This housing turns on a robot's vertical axis and carries its upper arm. Datum: the vertical axis and the lower reducer's output face; the arm's hinge crosses 185 mm above.

- Lower reducer: 106 mm pilot, eight M6 on a 96 mm circle, one 6 mm dowel on that circle; 390 N m peak. Its screws are driven from above before the arm is fitted.
- A lip seal runs on the underside, 3 mm below the datum, at about 100 mm radius.
- A stop screw, M10, hangs 88 mm behind the axis.
- Arm reducer, on the right: 114 mm nose, 142 mm flange seated 83 mm from centre, twelve M5 on a 132 mm circle and four M4 between them; 390 N m peak.
- Arm root: 80 mm radius, 120 mm wide. Arm and motor enter from the left.
- A removable bearing plate closes the left side, its inner face 62 mm from centre.
- Cables rise on the vertical axis and leave to the left, 134 mm below the hinge.
- Their sleeve lies on the lower reducer's output face with a flange 76 mm across and 2 mm thick.
- The arm swings 75° back and 110° forward from upright. Just past the forward end it lands on two rubber buffers, 15 mm across and 6 mm high, with M5 studs.
- An M5 screw earths the housing, and a gauge with a 5 mm key sets the vertical axis to zero.
- 300 a year.

The arm has to enter from the left, so only the right cheek can belong to the housing. The left ends in a milled wall with M6 threads and dowel holes for the bearing plate. The hollow shape suits a sand casting in A356, made on its back round two cores, with 6 mm walls and 1.5° draft. The mould parts through the vertical axis and the hinge, and from there the saddle under the arm rises 7 mm to its front crest, which would lock the sand. The hollow's core therefore reaches up through the saddle's window and shapes the saddle's top as well, forward to that crest. A die would not pay back over 300 a year.

The floor carries the arm's whole moment, so it is 16 mm thick, and 11 mm under the screw heads. Eight M6 screws at 14 kN hold 8 × 14,000 × 0.15 × 0.048 = 806 N m by friction, twice the peak. Under a bare head, though, 14 kN press on the casting with 14,000 / 44.3 = 316 MPa, and A356 yields at about 200 MPa even at temper T6. The heads would sink in and the grip fade, so each screw gets a hardened washer, 12 mm across and 1.6 mm thick, which brings the pressure down to 177 MPa. The washers reach out to 96 + 12 = 108 mm, within the milled face of 110 mm, and M6 × 20 screws still enter the reducer by 20 − 11 − 1.6 = 7.4 mm. The casting is heat-treated to T6, since as cast A356 yields at only about 80 MPa and the washers would sink in too. It is milled after that, because quenching warps it. The pilot centres the housing, and the dowel enters a radial slot, 7.5 × 6.06 mm, so the two cannot fight.

A 97 mm square window in the saddle lets the driver reach those screws, and a lid closes it. The cables leave by a 24 × 58 mm window in the left wall. A boss deepens the stop screw's thread.

The model, in build123d:

```python
"""Shoulder. Z = 0 lies 305 mm under the datum, the lower reducer's output face; X points right and Y forward. J1 is the vertical axis, J2 the arm's hinge."""

import math
from functools import cache
from typing import NamedTuple
from build123d import *

J2_HEIGHT = 490
DRAFT = math.tan(math.radians(1.5))  # the flat sides of the castings lean by this from their parting
J2_PLANE = Plane((0, 0, J2_HEIGHT), x_dir=(0, 0, 1), z_dir=(1, 0, 0))
SHOULDER_FOOT = 302
LEDGE = 338
CHEEK_R = 80
CHEEK_IN = 62
CHEEK_OUT = 110
SHOULDER_HALF = 127
SHOULDER_ROWS = [(296, 109.3, 109.5, 107.5), (LEDGE, 113.5, 106, 99), (360, 116.5, 97, 84), (400, 121, 85, 55), (450, 126, 82, 25), (J2_HEIGHT, SHOULDER_HALF, CHEEK_R, 15)]  # z, half width, half depth, corner
SADDLE = [(-125, 335, 0), (-74, 372, 30), (66, 387.4, 8), (98, 375.3, 0), (125, 325, 0)]  # y, z, radius; its front, which faces the upper arm at the end of its range


def chained(bends):
    """A closed outline of arcs (start, middle, end) and corners (middle None), with straight lines between them."""
    edges = []
    for (a, mid, b), following in zip(bends, bends[1:] + bends[:1]):
        if mid is not None:
            edges.append(Edge.make_three_point_arc(a, mid, b))
        edges.append(Edge.make_line(b, following[0]))
    return Wire(edges)


def cornered(corners):
    """The polygon through corners (x, y, radius), rounded at each."""
    points, bends = [Vector(c[0], c[1]) for c in corners], []
    for k, (p, (_, _, r)) in enumerate(zip(points, corners)):
        a, b = (points[k - 1] - p).normalized(), (points[(k + 1) % len(points)] - p).normalized()
        half = math.acos(max(-1, a.dot(b))) / 2
        bends.append((p + a * (r / math.tan(half)), p + (a + b).normalized() * (r / math.sin(half) - r), p + b * (r / math.tan(half))) if r else (p, None, p))
    return chained(bends)


def oblong(x0, x1, y0, y1, r):
    return cornered([(x0, y0, r), (x1, y0, r), (x1, y1, r), (x0, y1, r)])


def drafted(half, low, high, r):
    """A rounded section of a casting: widest at the parting, from which its sides lean in."""
    return cornered([(half, 0, 0), (half - DRAFT * high, high, r), (DRAFT * high - half, high, r), (-half, 0, 0), (-half - DRAFT * low, low, r), (half + DRAFT * low, low, r)])


def prism(outline, z0, z1, plane=Plane.XY):
    return Solid.extrude(plane.offset(z0) * Face(outline), plane.z_dir * (z1 - z0))


def rod(d, z0, z1, plane=Plane.XY):
    return Solid.make_cylinder(d / 2, abs(z1 - z0), plane.offset(min(z0, z1)))


def on(x, y, plane=Plane.XY):
    return Plane(plane.from_local_coords((x, y, 0)), plane.x_dir, plane.z_dir)


def block(x0, x1, y0, y1, z0, z1):
    return Solid.make_box(abs(x1 - x0), abs(y1 - y0), abs(z1 - z0), Plane((min(x0, x1), min(y0, y1), min(z0, z1))))


def lathed(profile, plane=Plane.XY):
    """The profile (r, z) or (r, z, radius) revolved about the plane's normal."""
    return plane * Solid.revolve(Plane.XZ * Face(cornered([(*p, 0)[:3] for p in profile])), 360, Axis.Z)


def wedge(half, plane=Plane.XY, reach=200):
    """All that lies within half of the plane at the parting, with draft to both sides."""
    return plane * prism(drafted(half, -reach, reach, 0), -700, 700, along_x(0))


def along_x(x):
    return Plane((x, 0, 0), x_dir=(0, 0, -1), z_dir=(1, 0, 0))


def flowed(section, rows, count):
    """A smooth loft of section(*row): through rows at even steps, on curves that meet the given ones and never overshoot."""
    steps = [math.hypot(b[0] - a[0], 0.7 * max(abs(v - u) for u, v in zip(a[1:], b[1:]))) for a, b in zip(rows, rows[1:])]
    rates = [[(v - u) / h for u, v in zip(a, b)] for a, b, h in zip(rows, rows[1:], steps)]
    slopes = [rates[0], *([2 * p * q / (p + q) if p * q > 0 else 0 for p, q in zip(a, b)] for a, b in zip(rates, rates[1:])), rates[-1]]
    wires = []
    for i in range(count):
        s, k = i * sum(steps) / (count - 1), 0
        while k < len(steps) - 1 and s > steps[k]:
            s, k = s - steps[k], k + 1
        t, h = s / steps[k], steps[k]
        wires.append(section(*((1 + 2 * t) * (1 - t) ** 2 * a + t * (1 - t) ** 2 * h * p + t * t * (3 - 2 * t) * b + t * t * (t - 1) * h * q for a, b, p, q in zip(rows[k], rows[k + 1], slopes[k], slopes[k + 1]))))
    return Solid.make_loft(wires)


@cache
def shoulder_body(wall=0):
    return flowed(lambda z, a, b, r: Pos(0, 0, z) * drafted(a - wall, wall - b, b - wall, r - wall), SHOULDER_ROWS, 16)


def saddle_gap(wall=0):
    """The room between the cheeks, over the saddle; with a wall, grown by it."""
    side = prism(cornered([(y, z - 1.2 * wall, r) for y, z, r in SADDLE] + [(125, 600, 0), (-125, 600, 0)]), -140, 140, Plane.YZ)
    halves = []
    for y in (-126, 126):
        half = (side & prism(cornered([(-140, 0, 0), (CHEEK_IN + wall, 0, 0), (CHEEK_IN + wall + DRAFT * 126, y, 0), (-140, y, 0)]), 290, 610)).solid()
        halves.append(half.fillet(7 + wall, [e for e in half.edges() if e.bounding_box().min.X > 0 and e.bounding_box().max.Z < 400]))
    return halves


@cache
def shoulder_skin():
    with BuildPart() as skin:
        add(shoulder_body())
        add(rod(2 * CHEEK_R, CHEEK_IN - 5, CHEEK_OUT + 6, J2_PLANE) & wedge(CHEEK_OUT + 4, J2_PLANE) & block(0, 200, -99, 99, J2_HEIGHT, 600))
        add(saddle_gap(), mode=Mode.SUBTRACT)
    return skin.part


PITCH = {3: 0.5, 4: 0.7, 5: 0.8, 6: 1, 8: 1, 10: 1.5, 12: 1, 14: 1, 16: 1, 18: 1, 20: 1, 22: 1, 23: 1}  # M8, and from M12 on: the fine threads of connectors
CLEAR = {3: 3.4, 4: 4.5, 5: 5.5, 6: 6.6}
LEAD_IN, SLIP, PRESS, TIGHT = 0.5, 0.03, 0.01, 0.02  # chamfer of a fit; what comes off a pilot, off a dowel's seat in steel, and off one in aluminium
SLOT_PLAY = (1.5, 2 * SLIP)  # of a dowel in its slot: along, across


def circle_of(pcd, count, start=0, centre=(0, 0)):
    return at_angles(pcd, [start + k * 360 / count for k in range(count)], centre)


def at_angles(pcd, angles, centre=(0, 0)):
    return [(centre[0] + pcd / 2 * math.cos(math.radians(a)), centre[1] + pcd / 2 * math.sin(math.radians(a))) for a in angles]


def both_sides(spots):
    return [(x, side * y) for x, y in spots for side in (1, -1)]


class Side(NamedTuple):
    """A face that tools come at: at height z over the plane, looking along (1) or against (-1) its normal."""
    z: float
    way: int = 1
    plane: Plane = Plane.XY

    def sunk(self, depth):
        return self._replace(z=self.z - self.way * depth)

    def frame(self, x=0, y=0):
        return Plane(self.plane.from_local_coords((x, y, self.z)), self.plane.x_dir, self.plane.z_dir * self.way)


class Holes(NamedTuple):
    """Drilled, reamed, tapped or flat-bottomed holes; a blind one is drilled deeper than it is tapped or reamed."""
    side: Side
    spots: list
    d: float
    depth: float
    kind: str = "drill"
    through: bool = True
    counterbore: tuple = ()  # diameter, depth
    countersink: float = 0  # diameter

    def solids(self):
        r, over = self.d / 2, 0.5
        mouth = [(r, over)]
        if self.counterbore:
            mouth = [(self.counterbore[0] / 2, 20), (self.counterbore[0] / 2, -self.counterbore[1]), (r, -self.counterbore[1])]
        if self.countersink:
            mouth = [(self.countersink / 2, over), (self.countersink / 2, 0), (r, r - self.countersink / 2)]
        end = [(r, -self.depth - over * self.through), (0, -self.depth - over * self.through)]
        if self.kind == "tap" and not self.through:
            core, floor = r - PITCH[self.d] / 2, -self.depth - 2 * PITCH[self.d]
            end = [end[0], (core, -self.depth), (core, floor), (0, floor - 0.6 * core)]
        if self.kind == "ream" and not self.through:
            core, floor = r - 0.1, -self.depth - 0.6
            end = [end[0], (core, -self.depth), (core, floor), (0, floor - 0.6 * core)]
        cutter = lathed([(0, mouth[0][1]), *mouth, *end])
        return [self.side.frame(*spot) * cutter for spot in self.spots]

    def places(self, frame, lift=0):
        return [frame * self.side.sunk(-lift).frame(*spot).location for spot in self.spots]


class Seat(NamedTuple):
    """A stepped bore: (diameter, depth) from the face inward, with a lead-in at each of its fits."""
    side: Side
    steps: list
    fits: tuple = ()
    centre: tuple = (0, 0)
    over: float = 6  # stock above the face

    def solids(self):
        profile, top = [(0, self.over)], self.over
        for k, (d, depth) in enumerate(self.steps):
            edge = top if k else 0
            profile += [(d / 2 + LEAD_IN, top)] * (top != edge) + [(d / 2 + LEAD_IN, edge), (d / 2, edge - LEAD_IN)] if d in self.fits else [(d / 2, top)]
            profile.append((d / 2, top := -depth))
        return [lathed([*profile, (0, top)], self.side.frame(*self.centre))]


class Spigot(NamedTuple):
    """A round face out to reach, with a stepped hub left standing on it: (diameter, height), the last with a lead-in."""
    side: Side
    reach: float
    steps: list
    over: float = 16

    def solids(self):
        profile, low = [(0, self.over), (self.reach / 2, self.over), (self.reach / 2, 0)], 0
        for d, height in self.steps:
            profile += [(d / 2, low), (d / 2, low := height)]
        profile[-1:] = [(d / 2, low - LEAD_IN), (d / 2 - LEAD_IN, low), (0, low)]
        return [lathed(profile, self.side.frame())]


class Flat(NamedTuple):
    """A milled face or pocket floor: x0, x1, y0, y1 and corner radius; open: no wall stands round it."""
    side: Side
    box: tuple
    over: float = 7
    open: bool = True

    def solids(self):
        ends = sorted((self.side.z, self.side.z + self.side.way * self.over))
        return [prism(oblong(*self.box), *ends, self.side.plane)]


class BackFace(NamedTuple):
    """A round face for screw heads, cut from behind through a bore."""
    side: Side
    d: float
    bore: float
    over: float = 3

    def solids(self):
        return [rod(self.d, 0, self.over, self.side.frame())]


class Groove(NamedTuple):
    """A groove as wide as its cutter, along a path of lines and arcs."""
    side: Side
    path: Wire
    width: float
    depth: float

    def outline(self, inset=0):
        half = self.width / 2 - inset
        return Face(self.path.offset_2d(half), [self.path.offset_2d(-half)] if self.path.is_closed else [])

    def solids(self):
        return [Solid.extrude(self.side.plane.offset(self.side.sunk(self.depth).z) * self.outline(), self.side.frame().z_dir * (self.depth + 1))]


def key_slot(side, y0, y1, depth):
    """Takes the 5 mm key of the gauge that sets an axis to zero."""
    return Flat(side.sunk(depth), (-2.5, 2.5, y0, y1, 2.45), depth + 1, False)


def tapped(side, spots, m, depth, through=False):
    return Holes(side, spots, m, depth, "tap", through)


def machine(features):
    """Cuts the features into the part that is being built."""
    for kinds in ((Flat, Spigot), (Seat, BackFace), (Groove,), (Holes,)):
        if cutters := [solid for feature in features if isinstance(feature, kinds) for solid in feature.solids()]:
            add(cutters, mode=Mode.SUBTRACT)


class Reducer(NamedTuple):
    """A strain wave unit; z = 0 is its output face, and lip, nose, flange and tail follow downward."""
    name: str
    lip: float
    nose: tuple  # diameter, length
    flange: tuple  # diameter, thickness
    tail: tuple  # diameter, length
    screws: tuple  # circle, count, first angle, thread
    output: tuple  # diameter, circle, angles, thread, its depth
    dowel: tuple  # clocks the link on the output: angle on that circle, diameter, length
    shaft: tuple  # diameter, bore, length beyond the tail
    cup: tuple  # the flexspline's diameter, and the depth of its rim
    grams: tuple  # housing, output, input
    posts: tuple = (0, (), 3)  # threads in its back: circle, angles, thread
    sunk: float = 0  # counterbores in the flange's front; negative: in its back
    coupling: tuple = ()  # for a motor's shaft: mouth and floor of the keyed bore, end screw
    keepers: tuple = ()  # angles of sunk M4 screws between the flange's others

    @property
    def near(self):
        return self.lip + self.nose[1]

    @property
    def far(self):
        return self.near + self.flange[1]

    @property
    def length(self):
        return self.far + self.tail[1]

    @property
    def hub(self):
        return self.output[4] + 4

    def flange_spots(self, centre=(0, 0)):
        return circle_of(*self.screws[:3], centre)

    def output_spots(self):
        return at_angles(*self.output[1:3])

    def output_threads(self):
        return tapped(Side(0), self.output_spots(), *self.output[3:])

    def dowel_hole(self, side, depth, fit=TIGHT, through=True):
        return Holes(side, at_angles(self.output[1], self.dowel[:1]), self.dowel[1] + fit, depth, "ream", through)

    def dowel_slot(self, side, depth):
        """A through slot that points at the axis, for a dowel on x: the pilot alone centres the link, and the dowel only clocks it."""
        angle, d, _ = self.dowel
        box = (middle + way * (d + play) / 2 for middle, play in zip(at_angles(self.output[1], [angle])[0], SLOT_PLAY) for way in (-1, 1))
        return Flat(side.sunk(depth + 0.5), (*box, 2.5), depth + 1, False)

    def dowel_seat(self):
        return self.dowel_hole(Side(0), self.dowel[2] / 2, -PRESS, False)

    def keeper_holes(self):
        return Holes(Side(-self.far, -1), at_angles(self.screws[0], self.keepers), CLEAR[4], self.flange[1], counterbore=(7.5, 4.5))

    def post_threads(self):
        circle, angles, m = self.posts
        return tapped(Side(-self.length, -1), at_angles(circle, angles), m, m + 4) if circle < self.tail[0] else tapped(Side(-self.far, -1), at_angles(circle, angles), m, self.flange[1], True)


PAIRS = [quarter + off for quarter in (0, 90, 180, 270) for off in (-15, 15)]
J1_GEAR = Reducer("strain wave reducer, hollow high-torque unit 32, 80 to 1, 153 N m, bore 36", 4, (114, 22), (142, 12), (110, 20), (132, 12, 0, 5), (106, 96, [a + 45 for a in PAIRS], 6, 12), (180, 6, 16), (45, 36, 18), (80, 50), (2300, 800, 380), (96, (30, 150, 210, 330), 5))
J2_GEAR = J1_GEAR._replace(name="strain wave reducer, high-torque unit 32, 80 to 1, 153 N m, keyed bore 19", output=(106, 96, PAIRS, 6, 12), dowel=(0, 6, 16), keepers=(45, 135, 225, 315), shaft=(32, 19, 0), grams=(2200, 800, 260), posts=(0, (), 3), coupling=(0, -25, 6))
J1_FACE = 305
J2_FACE = 57
J1_SLEEVE = (34, 30, 76)
SLEEVE_FLANGE = 2
STOP_R = 88
J2_BUFFER = (15, 6, 5)
DOWEL = 5
SHOULDER_WALL, SHOULDER_HUB, J2_SEAT = 6, 316, J2_FACE + J2_GEAR.near  # the floor is as thick as the hub: it bears the arm's whole moment
SHOULDER_UNDER, CHEEK_RIGHT, CHEEK_LEFT = Side(SHOULDER_FOOT, -1), Side(CHEEK_OUT, 1, J2_PLANE), Side(-CHEEK_IN, -1, J2_PLANE)
SADDLE_SLOPE = (SADDLE[2][1] - SADDLE[1][1]) / (SADDLE[2][0] - SADDLE[1][0])
SADDLE_PLANE = Plane((0, 0, SADDLE[1][1] - SADDLE[1][0] * SADDLE_SLOPE), x_dir=(1, 0, 0), z_dir=(0, -SADDLE_SLOPE, 1))
BUFFER_SLOPE = (SADDLE[3][1] - SADDLE[2][1]) / (SADDLE[3][0] - SADDLE[2][0])
BUFFER_PLANE = Plane((0, *SADDLE[2][:2]), x_dir=(1, 0, 0), z_dir=(0, -BUFFER_SLOPE, 1))
LID_WINDOW = 48.5
CABLE_WINDOW = (-146, -122, -29, 29, 9)
LID_REBATE = (52.5, 2)
CHEEK_MARK = (62, 74, 3.175, 1.5)  # the slot in the top of the right cheek: from, to, width, depth
J1_OUTPUT_HOLES = Holes(Side(J1_FACE, -1), J1_GEAR.output_spots(), CLEAR[6], SHOULDER_HUB - J1_FACE)  # the heads lie on hardened washers, 12 x 1.6, and the casting is A356-T6
SHOULDER_STOP_THREAD = tapped(SHOULDER_UNDER, [(0, -STOP_R)], 10, 27.5)
SHOULDER_EARTH_THREAD = tapped(Side(J1_FACE, -1), [(43, 0)], 5, SHOULDER_HUB - J1_FACE, True)
J2_THREADS = tapped(Side(J2_SEAT, 1, J2_PLANE), J2_GEAR.flange_spots(), 5, 13)
J2_KEEPER_THREADS = tapped(Side(J2_SEAT, 1, J2_PLANE), J2_GEAR.keeper_holes().spots, 4, 13.5)
PLATE_THREADS = tapped(CHEEK_LEFT, both_sides([(-127, 41), (-140, 60)]), 6, 12)
PLATE_DOWELS = Holes(CHEEK_LEFT, both_sides([(-143, 43)]), DOWEL - TIGHT, 9, "ream", False)
LID_THREADS = tapped(Side(0, 1, SADDLE_PLANE), both_sides([(40, 56.5), (-40, 56.5)]), 3, 8, True)
J2_BUFFER_THREADS = tapped(Side(0, 1, BUFFER_PLANE), [(-22, 13), (22, 13)], J2_BUFFER[2], 8, True)
SHOULDER_CUTS = [
    Flat(SHOULDER_UNDER, (-114, 114, -114, 114, 0)), Seat(SHOULDER_UNDER, [(J1_GEAR.output[0], 3), (J1_SLEEVE[2] + 0.2, 3 + SLEEVE_FLANGE), (66, 17)], (J1_GEAR.output[0],)),
    BackFace(Side(SHOULDER_HUB), 110, 66), J1_OUTPUT_HOLES, J1_GEAR.dowel_slot(J1_OUTPUT_HOLES.side, J1_OUTPUT_HOLES.depth), SHOULDER_STOP_THREAD, SHOULDER_EARTH_THREAD, key_slot(SHOULDER_UNDER, -116, -102, 4),
    Seat(CHEEK_RIGHT, [(2 * CHEEK_R + 1, 0), (J2_GEAR.flange[0] + 1, CHEEK_OUT - J2_SEAT), (J2_GEAR.nose[0], CHEEK_OUT - CHEEK_IN + 0.5)], (J2_GEAR.flange[0] + 1, J2_GEAR.nose[0]), over=18), J2_THREADS, J2_KEEPER_THREADS,
    Flat(CHEEK_LEFT, (LEDGE - J2_HEIGHT, -70, -125, 125, 9), 54, False), PLATE_THREADS, PLATE_DOWELS, LID_THREADS, J2_BUFFER_THREADS]


def lid_outline(half):
    return oblong(-half, half, -half, half, 14 + half - LID_WINDOW)


@cache
def shoulder_rough():
    x, z = -CHEEK_IN - 4.5, LEDGE + 4.5
    with BuildPart() as rough:
        add(shoulder_skin())
        for y in (-120, 120):  # the place of the cheek plate, and the foot
            add(Solid.make_loft([Plane.XZ.offset(-v) * oblong(-150, x + DRAFT * abs(v), z - DRAFT * abs(v), 500, 4) for v in (0, y)], ruled=True), mode=Mode.SUBTRACT)
        add(prism(cornered([(0, SHOULDER_FOOT - 4.5, 0), (120, SHOULDER_FOOT - 1.4, 0), (120, 280, 0), (-120, 280, 0), (-120, SHOULDER_FOOT - 1.4, 0)]), -120, 120, Plane.YZ), mode=Mode.SUBTRACT)
        start, end, width, depth = CHEEK_MARK  # cast as a vee
        add(prism(cornered([(CHEEK_R - depth, 0, 0), (CHEEK_R + depth, width, 0), (CHEEK_R + depth, -width, 0)]), start - 1, end, J2_PLANE), mode=Mode.SUBTRACT)
    return rough.part


@cache
def shoulder_core():
    floor = SHOULDER_HUB + 2
    with BuildPart() as core:
        add(shoulder_body(SHOULDER_WALL))
        add(saddle_gap(SHOULDER_WALL), mode=Mode.SUBTRACT)
        add(rod(260, 280, floor), mode=Mode.SUBTRACT)
        add(lathed([(0, 300), (12, 300), (10, floor + 21, 4), (0, floor + 21)], on(0, -STOP_R)), mode=Mode.SUBTRACT)  # boss of the stop screw
        add(prism(oblong(-150, 18 - CHEEK_IN, LEDGE - 7, 600, 5), -130, 130, Plane.XZ), mode=Mode.SUBTRACT)  # wall of the cheek plate
        add(rod(2 * CHEEK_R - 2, 40, 140, J2_PLANE), mode=Mode.SUBTRACT)
        add(block(-140, 140, -99, 99, 425, 600), mode=Mode.SUBTRACT)
        add([prism(lid_outline(LID_WINDOW), -55, 2, SADDLE_PLANE), prism(lid_outline(LID_REBATE[0]), -LID_REBATE[1], 2, SADDLE_PLANE)])  # the sand core goes on through this window and over the saddle, whose top shoulder_skin has already
        add([prism(oblong(*CABLE_WINDOW), -CHEEK_IN - 7, -40, J2_PLANE), rod(61, SHOULDER_FOOT - 6, SHOULDER_HUB + 3)])
        add(lathed([(0, CHEEK_IN - 2), (54.5, CHEEK_IN - 2), (54.5, J2_SEAT + 2.5), (69, J2_SEAT + 2.5, 3), (69, SHOULDER_HALF + 2), (0, SHOULDER_HALF + 2)], J2_PLANE))
    return core.part


with BuildPart() as part:
    add(shoulder_rough())
    add(shoulder_core(), mode=Mode.SUBTRACT)
    machine(SHOULDER_CUTS)

result = part.part
```
